Wet gel beads of 7 to 8 mm fall from an upturned bottle into a toy launcher's barrel. This part joins the two and must keep the beads flowing.

Datum: feed axis; z = 0 on the barrel's axis; y away from the muzzle.

- Bottle neck: 22.4 mm across, one right-handed thread turn 0.55 mm high, pitch 3 mm. Its rim rests at z = 18.6 and its shoulder starts at 29.3. Bottle and beads weigh 20 g.
- The launcher's two halves close from left and right. Their round seat widens from 12.2 mm at z = 4.3 to 26.2 mm at 16.2.
- A stirring finger, 1.4 mm thick, moves in the middle plane. Its upright part sweeps y 3.7 to 15.2 up to z = 10, then leans forward at 45° over the throat.
- The bottle is unscrewed often; the part must not turn with it.
- 100,000 a year.

Round beads in a round funnel tend to lock in a ring above the outlet. Two ribs on one side of the funnel make that side upright and spoil the ring. The outlet is 8.8 mm across, wide enough for one bead of 8 mm and too narrow for two. A 2.2 mm slot at the back lets the finger through.

Above the funnel stands a collar, 26 mm outside with a 23.7 mm bore, which clears the neck's thread by 0.1 mm all round. It carries one matching turn of thread, 0.55 mm deep.

Polypropylene is the material because it is tough and gives: the shallow thread can be stripped off the mould's core without unscrewing. It also takes no harm from water.

Two lugs at the spout reach 8 mm to each side. The launcher's halves close round them, so the hopper can neither lift nor turn when the bottle is unscrewed, and no screws are needed.

The part in CadQuery (millimetres):

```python
"""Hopper. Collar and funnel. The bottle screws into the collar, and two lugs on the spout are trapped between the launcher's halves.
Two ribs make one side of the funnel upright. The feed axis stands at y = FEED_Y, and the barrel's axis lies at z = BORE_Z."""

import cadquery as cq

SIDES = (1, -1)
RIB_DRAFT = 0.6
PLAY = 0.1
BORE_Z = 77.4
FEED_Y = -52.6
COLLAR_D, COLLAR_TOP, FUNNEL_TOP, SPOUT_Z, SPOUT_D, THROAT_D = 26, 105, 93.6, 81.8, 12, 8.8
HOPPER_LUG = (8, 1.7, 1.3)  # reach, half width, thickness
FUNNEL_RIB = (2.5, 94.4, 95.7)  # from the middle, height at the throat and at the wall
NECK_D = 22.4
NECK_END = 96
BOTTLE_WALL = 0.7
NECK_PITCH, COLLAR_BORE, THREAD_DEPTH, THREAD_W, THREAD_Z = 3, 23.7, 0.55, (1.5, 0.7), (99.15, 100.2)
STROKE = 9.6
WEB_T = 1.4
FINGER_Y = FEED_Y + 3.7
FINGER_W = 1.9
FINGER_KNEE = 87.3


def hopper_lugs():
    """Two lugs across the spout, drafted from the middle out."""
    reach, half, thick = HOPPER_LUG
    return (
        cq.Workplane("YZ", origin=(0, FEED_Y + 1.5, SPOUT_Z + thick / 2))
        .rect(2 * half, thick)
        .extrude(reach, taper=RIB_DRAFT)
        .mirror("YZ", union=True)
    )


def finger_way():
    """The room that the stirring finger sweeps behind the throat, seen from the side."""
    back = FINGER_Y + FINGER_W + STROKE + 0.3
    return [(FEED_Y, BORE_Z), (back, BORE_Z), (back, FINGER_KNEE + 0.1), (back + FINGER_KNEE + 0.1 - FUNNEL_TOP, FUNNEL_TOP), (FEED_Y, FUNNEL_TOP)]


def thread_turn(root, way, z):
    """One right-handed turn of the bottle's thread, standing out from the radius root toward way."""
    (base, tip), crest = THREAD_W, root + way * THREAD_DEPTH
    path = cq.Wire.makeHelix(NECK_PITCH, NECK_PITCH * 0.97, root, center=cq.Vector(0, 0, z))
    return (
        cq.Workplane("XZ")
        .polyline([
            (root - way * 0.15, z - base / 2 - 0.1),
            (crest, z - tip / 2),
            (crest, z + tip / 2),
            (root - way * 0.15, z + base / 2 + 0.1),
        ])
        .close()
        .sweep(path, isFrenet=True)
        .rotate((0, 0, 0), (0, 0, 1), 20)
    )


def hopper_slot():
    """The stirring finger's slot in the back of the funnel."""
    way = cq.Workplane("YZ").polyline(finger_way()).close().extrude(60, both=True)
    return (
        cq.Workplane("XY", origin=(0, FEED_Y + 1 + COLLAR_D / 2, SPOUT_Z - 1))
        .rect(WEB_T + 0.8, COLLAR_D - 2)
        .extrude(FUNNEL_TOP - SPOUT_Z + 1, taper=RIB_DRAFT)
        .intersect(way)
    )


bore, mouth = COLLAR_BORE / 2, NECK_D / 2 - BOTTLE_WALL + 0.3
body = (
    cq.Workplane("XZ", origin=(0, FEED_Y, 0))
    .polyline([
        (THROAT_D / 2, SPOUT_Z),
        (SPOUT_D / 2, SPOUT_Z),
        (COLLAR_D / 2 - 0.06, FUNNEL_TOP),
        (COLLAR_D / 2 + 0.06, COLLAR_TOP),
        (bore + 0.35, COLLAR_TOP),
        (bore + 0.1, COLLAR_TOP - 0.3),
        (bore - 0.1, NECK_END - PLAY),
        (mouth, NECK_END - PLAY),
        (mouth - 0.05, FUNNEL_TOP - 0.6),
    ])
    .close()
    .revolve(360, (0, 0, 0), (0, 1, 0))
)
thread = thread_turn(bore, -1, THREAD_Z[1]).translate((0, FEED_Y, 0))

spout = cq.Workplane("XY", origin=(0, FEED_Y, SPOUT_Z - 1)).circle((SPOUT_D - 1) / 2).extrude(4)
lugs = hopper_lugs().cut(spout)

rib_side = (
    cq.Workplane("XZ")
    .polyline([(0, SPOUT_Z), (bore, SPOUT_Z), (bore, FUNNEL_RIB[2]), (THROAT_D / 2, FUNNEL_RIB[1]), (0, FUNNEL_RIB[1])])
    .close()
    .extrude(-2 * FEED_Y)
)
rib_room = (
    cq.Workplane("XZ", origin=(0, FEED_Y, 0))
    .polyline([
        (0, SPOUT_Z),
        (SPOUT_D / 2 - 0.6, SPOUT_Z),
        (bore - 0.2, FUNNEL_TOP),
        (bore - 0.2, NECK_END),
        (0, NECK_END),
    ])
    .close()
    .revolve(360, (0, 0, 0), (0, 1, 0))
)

body = body.union(thread).union(lugs)
for way in SIDES:
    rib = (
        cq.Workplane("XY", origin=((THROAT_D / 2 + COLLAR_D) / 2, FEED_Y + way * FUNNEL_RIB[0], SPOUT_Z))
        .rect(COLLAR_D - THROAT_D / 2, 1.3)
        .extrude(NECK_END - SPOUT_Z, taper=RIB_DRAFT)
        .intersect(rib_side)
        .intersect(rib_room)
    )
    body = body.union(rib)

result = body.cut(hopper_slot())
```
